This part hangs beside the wearer's upper arm and carries a powered elbow. Take the middle of its top end as datum, on the flat underside of a 25 mm square steel crossbar. It slopes backward by 8° from plumb as it goes down.

A 25 mm square strut is welded to its front face, centred 70 mm down, and leaves upward and forward at 30° to it. The elbow bracket's plate, 28 mm high and 28 mm wide, is welded to the same face, centred 385 mm down. Between crossbar and strut the part bends with about 70 N·m at each full lift and 138 N·m at a stall. The wearer carries its weight all day, indoors. Make 40 a year.

The bending moment and the wearer's back pull against each other here. A 25 mm square tube with a 1.2 mm wall has a section modulus of about 865 mm³, so a stall gives 138,000 / 865 = 160 MPa in the plain tube. S355 takes that with a factor of 2.2, which leaves something for the sharper stress at the welds. A 2 mm wall would add about 0.2 kg to each side for strength that isn't needed.

The 25 mm width matches crossbar and strut, so their side walls meet.

The tube is sawn from stock. Its top is mitred at 8° to sit flat under the crossbar at the right slope, and its foot is cut square. The length of 400 mm ends it 1 mm below the elbow plate's lower edge at 399 mm. Everything else is welded or tied to it, so it has no holes.

The model, in CadQuery:

```python
"""Upright, drawn upside down: the origin is the middle of its top end, z runs down the tube and x toward its back."""

import math
import cadquery as cq

TUBE = 25
# size, wall, r: EN 10305-5 precision tube: its tight corners let equal widths meet on their side walls
ARM_TUBE = (TUBE, 1.2, 1.5)
UPRIGHT_LENGTH, UPRIGHT_RAKE = 400, 8


def tan(angle):
    return math.tan(math.radians(angle))


stock = ARM_TUBE
length = UPRIGHT_LENGTH
start = UPRIGHT_RAKE
end = 0

size, wall, r = stock
bore = (
    cq.Workplane("XY", origin=(0, 0, -size))
    .rect(size - 2 * wall, size - 2 * wall)
    .extrude(length + 2 * size)
    .edges("|Z")
    .fillet(r - wall)
)
side = (
    cq.Workplane("XZ")
    .polyline([
        (-size, -size * tan(start)),
        (size, size * tan(start)),
        (size, length + size * tan(end)),
        (-size, length - size * tan(end)),
    ])
    .close()
    .extrude(size, both=True)
)
tube = (
    cq.Workplane("XY", origin=(0, 0, -size))
    .rect(size, size)
    .extrude(length + 2 * size)
    .edges("|Z")
    .fillet(r)
    .cut(bore)
    .intersect(side)
)

result = tube
```
